- Encloses battery, camera and electronics under a quadcopter's frame; the craft lands on it.
- Datum: ground under the craft's centre; x forward, y left, z up; mm.
- Frame: underside at z = 50, 49 wide, x from -64.5 to 67.5. M2.5 screws come down at (61, ±15.25) and (-58.5, ±15.25). Four pegs, 4 in diameter and 2.4 long, hang from it at (45.7, ±19.7) and (-52.2, ±18.7) and centre the pod by its inside corners.
- Battery: 72 x 35 x 30, inserted from the tail, held by a 16 x 1 strap that runs beneath it, up the front of the camera bracket's bulkhead at x = 35, back between pack and electronics, and down behind the pack.
- Electronics: lowest point z = 37.6; USB on the left at x = -2, z = 43.5; wires from four arms.
- Camera bracket: two feet, 8 x 3, at x = 32 to 40, y = ±13.8, reaching z = 0.5. They push forward with 123 N in a crash.
- Lens: 16 diameter, near z = 28, looking forward.
- Antenna jack: 1/4-36 with an 8 mm hexagon, right side, x = -39, z = 39.3.
- Power socket at the tail: z = 42.25, screws 25 apart, 50 N pull.
- Dry use, 60 °C storage.
- Yearly need: 250.

I print this in PETG, standing on its tail. The battery opening then lies on the bed, and the room in the nose closes with a pitched roof that needs no supports.

The bay is 37 x 32 mm, so the pack slides freely. A 1.5 mm shelf over it keeps the pack off the electronics. Beside the pack the walls are 6 mm thick, and an oval window in each takes out 20 cm³ between them. The long axis of each oval stands upright in the print, so it closes as a narrow arch.

The floor is 2.5 mm thick. A groove 1 mm deep sinks the strap, which keeps the pack flat and the strap off the ground. Two mortises take the bracket's feet, which bear on the floor at about 12 MPa in a crash.

At the tail a block 7.5 mm thick gives the socket's inserts their depth. A shallow groove beside the right wall stops the antenna jack from turning when its nut is tightened.

The part in CadQuery (millimetres):

```python
"""Pod."""

import math

import cadquery as cq

POD_H = 50
HALF_W = 24.5
FRAME_PLAN = [(-64.5, 20), (-44, HALF_W), (30, HALF_W), (67.5, 21)]
HOLE_PITCH = 30.5  # also the standard square of 36 mm flight boards
POD_SCREWS = [(x, s * HOLE_PITCH / 2) for x in (61, -58.5) for s in (1, -1)]
BAY_DEPTH = 3.6
STACK_BOSS_H = 4.8
INSERT_DEPTH = 5
BODY_INSERT_D = 3.5
PLAY, LEAD_IN = 0.3, 0.3  # a side, at printed faces
POD_REAR = -62
POD_TAIL = [(POD_REAR, 20), (-57, 22.3), (-44, HALF_W)]
NOSE = [(0, [(46, HALF_W), (54.5, 23.6), (59.5, 19.5)], 63.5),
        (36, [(46, HALF_W), (59, 22.8), (63, 19)], 67.5),
        (POD_H, [(46, 24), (63.5, 21.5), (67, 18)], 69.5)]
NOSE_FACETS = 5
WALL, FLOOR, SHELF_T, SHELF_END = 2, 2.5, 1.5, 16
CELL_HALF_W, CELL_H, CELL_END, BAY_END = 18.5, 32, 36, 39  # battery bay
ROOM_TAIL = [(POD_REAR + WALL, 18.7), (POD_TAIL[1][0], 20.2), (POD_TAIL[2][0], HALF_W - WALL)]
SHELF_Z = FLOOR + CELL_H
DECK = SHELF_Z + SHELF_T
VAULT_LOW, VAULT_TOP, VAULT = 42, 47, [(0, 22), (10, 13), (19, 1)]  # pitched roof inside the nose, clear of the bracket's cheeks
WINDOW_AT, WINDOW_AXES = (-4.5, 17.2), (39.5, 13.5)
LENS_HOLE_AXES, LENS_HOLE_Z = (9, 12), 27.5
TAIL_BLOCK = 7.5  # takes the inserts of pod and power socket
WIRE_NOTCH_X, WIRE_NOTCH = 24, (8, 6)  # passes a controller's wires, and the air that enters round the lens
FENCE_X, FENCE_Y, FENCE = (-24, 10), -19, (1.2, 2)  # keeps the coax by the wall
USB_SLOT, USB_RISE = (12, 9), 1.3  # takes the 10.6 x 8.5 body of a micro-USB plug
SMA_AT = (-39, 39.3)
SMA_HOLE = 6.6
SMA_AF = 8
SMA_SLOT = (6.6, 6.5)
PACK = (72, 35, 30)
PACK_X = -7
PACK_FRONT = PACK_X + PACK[0] / 2
FOAM = (28, 34, 3)
STRAP_W = 16
STRAP_T = 1
STRAP_SLOT = (-41.5, -36)
STRAP_WAY, STRAP_ARCH = STRAP_W + 1, 3  # the slot is arched so that it prints without supports
XT60 = (16, 15.6, 8)
XT60_FLANGE, XT60_SCREW_PITCH = (2, 34, 15.5), 25  # XT60E-M panel plug
XT60_Z = POD_H - XT60_FLANGE[2] / 2
BOARD_T = 1.6
STACK_X = -2
SPACER_H = 5
BAY_Z = POD_H + BAY_DEPTH
POWER_Z = BAY_Z - STACK_BOSS_H - BOARD_T
FLIGHT_Z = POWER_Z - SPACER_H - BOARD_T
CHEEK_Y = 12.3
CHEEK_T = 3
BULKHEAD_X = PACK_FRONT + FOAM[2]
BULKHEAD_T = 3
TENON_L = 8
BULKHEAD_FRONT = BULKHEAD_X + BULKHEAD_T
SOCKET_SCREWS = [(POD_REAR, s * XT60_SCREW_PITCH / 2, XT60_Z) for s in (1, -1)]


def both_sides(half):
    """A plan outline from its left half, listed from tail to nose."""
    return [(x, -y) for x, y in half] + half[::-1]


def level(z):
    return cq.Workplane("XY", origin=(0, 0, z))


def ruled_loft(sections):
    """A solid with straight sides through plan outlines, given as (z, points)."""
    wires = [cq.Wire.makePolygon([cq.Vector(x, y, z) for x, y in points], close=True) for z, points in sections]
    return cq.Workplane(obj=cq.Solid.makeLoft(wires, True))


def insert_hole(d, depth):
    """The hole of a heat-set insert, with its lead-in, down from z = 0."""
    return (
        cq.Workplane("XZ")
        .polyline([(0, 0), (d / 2 + LEAD_IN, 0), (d / 2, -LEAD_IN), (d / 2, -depth), (0, -depth)])
        .close()
        .revolve(360, (0, 0, 0), (0, 1, 0))
    )


def nose_facets(corner, tip):
    """The corners between the facets of the pod's front, from right to left."""
    x, y = corner
    return [(tip - (tip - x) * k * k, y * k) for k in (2 * n / NOSE_FACETS - 1 for n in range(1, NOSE_FACETS))]


inner = HALF_W - WALL
hole = insert_hole(BODY_INSERT_D, INSERT_DEPTH)
socket_hole = insert_hole(BODY_INSERT_D, TAIL_BLOCK).rotate((0, 0, 0), (0, 1, 0), -90)

sections = []
for z, cheek, tip in NOSE:
    # the side bends at the frame's corner only where the cheek starts further in
    bend = [FRAME_PLAN[2]] if cheek[0][1] < HALF_W else []
    left = POD_TAIL + bend + cheek
    sections.append((z, [(x, -y) for x, y in left] + nose_facets(left[-1], tip) + left[::-1]))
pod = ruled_loft(sections)

# camera room, vaulted so that the nose prints without supports
pod = pod.cut(ruled_loft([
    (z, both_sides([(BAY_END - 1, inner)] + [(x + dx, y) for dx, y in VAULT]))
    for z, x in ((FLOOR, VAULT_LOW), (POD_H, VAULT_TOP))
]))

# battery bay, open at the tail
pod = pod.cut(
    level(FLOOR)
    .polyline(both_sides([(POD_REAR, CELL_HALF_W), (CELL_END, CELL_HALF_W), (CELL_END, inner), (BAY_END, inner)]))
    .close()
    .extrude(CELL_H)
)

# room for the electronics, over the shelf
pod = pod.cut(level(DECK).polyline(both_sides(ROOM_TAIL + [(BAY_END, inner)])).close().extrude(POD_H))
pod = pod.cut(
    level(SHELF_Z)
    .polyline(both_sides([(SHELF_END, CELL_HALF_W), (CELL_END, CELL_HALF_W), (CELL_END, inner), (BAY_END, inner)]))
    .close()
    .extrude(SHELF_T)
)
slope = FENCE[1] / math.tan(math.radians(40))
pod = pod.union(
    cq.Workplane("XZ", origin=(0, FENCE_Y, 0))
    .polyline([(FENCE_X[0], DECK), (FENCE_X[1], DECK),
               (FENCE_X[1] - slope, DECK + FENCE[1]), (FENCE_X[0] + slope, DECK + FENCE[1])])
    .close()
    .extrude(FENCE[0] / 2, both=True)
)

# the strap's groove in the floor and its slot in the shelf; mortises for the bracket's feet
end = BULKHEAD_FRONT + STRAP_T + PLAY
pod = pod.cut(
    cq.Workplane("XZ")
    .polyline([(POD_REAR, FLOOR - STRAP_T), (end, FLOOR - STRAP_T), (end + 2 * STRAP_T, FLOOR), (POD_REAR, FLOOR)])
    .close()
    .extrude(STRAP_WAY / 2, both=True)
)
pod = pod.cut(
    level(SHELF_Z)
    .polyline(both_sides([(STRAP_SLOT[0], STRAP_WAY / 2), (STRAP_SLOT[1], STRAP_WAY / 2),
                          (STRAP_SLOT[1] + STRAP_ARCH, STRAP_WAY / 2 - STRAP_ARCH)]))
    .close()
    .extrude(SHELF_T)
)
pod = pod.cut(
    level(0)
    .pushPoints(both_sides([(BULKHEAD_X + TENON_L / 2, CHEEK_Y + CHEEK_T / 2)]))
    .box(TENON_L + 2 * PLAY, CHEEK_T + 2 * PLAY, FLOOR, centered=(True, True, False))
)

# tail block with the power socket's notch, and the inserts' holes
pod = pod.union(
    cq.Workplane("XY", origin=(POD_REAR, 0, DECK))
    .box(TAIL_BLOCK, 2 * POD_TAIL[0][1], POD_H - DECK, centered=(False, True, False))
)
pod = pod.cut(
    cq.Workplane("XY", origin=(POD_REAR, 0, XT60_Z - XT60[2] / 2 - PLAY))
    .box(TAIL_BLOCK, XT60[1] + 2 * PLAY, POD_H, centered=(False, True, False))
)
for place in SOCKET_SCREWS:
    pod = pod.cut(socket_hole.translate(place))
for x, y in POD_SCREWS:
    pod = pod.cut(hole.translate((x, y, POD_H)))

# a notch in the rim under each arm
for x in (WIRE_NOTCH_X, -WIRE_NOTCH_X):
    half, depth = WIRE_NOTCH[0] / 2, WIRE_NOTCH[1]
    pod = pod.cut(
        cq.Workplane("XZ")
        .polyline([(x - half, POD_H - depth), (x + half, POD_H - depth),
                   (x + half + depth, POD_H), (x - half - depth, POD_H)])
        .close()
        .extrude(HALF_W + 1, both=True)
    )

# a groove that keeps the antenna jack's hexagon from turning, and the slot that leads to it
pod = pod.cut(
    cq.Workplane("XZ", origin=(0, -CELL_HALF_W, 0))
    .center(*SMA_AT)
    .polygon(6, (SMA_AF + 2 * PLAY) / math.cos(math.pi / 6))
    .extrude(inner - CELL_HALF_W)
)
pod = pod.cut(
    cq.Workplane("XY", origin=(SMA_AT[0], -CELL_HALF_W, SHELF_Z))
    .box(*SMA_SLOT, SHELF_T, centered=(True, False, False))
)

# side windows, lens hole, antenna hole, USB slot
pod = pod.cut(cq.Workplane("XZ").center(*WINDOW_AT).ellipse(*WINDOW_AXES).extrude(HALF_W + 1, both=True))
pod = pod.cut(
    cq.Workplane("YZ", origin=(VAULT_TOP, 0, LENS_HOLE_Z))
    .ellipse(*LENS_HOLE_AXES)
    .extrude(NOSE[-1][2] - VAULT_TOP + 1)
)
pod = pod.cut(cq.Workplane("XZ").center(*SMA_AT).circle(SMA_HOLE / 2).extrude(HALF_W + 1))
pod = pod.cut(
    cq.Workplane("XZ")
    .center(STACK_X, FLIGHT_Z + BOARD_T + USB_RISE)
    .rect(*USB_SLOT)
    .extrude(-HALF_W - 1)
    .edges("|Y")
    .fillet(2.5)
)

result = pod
```
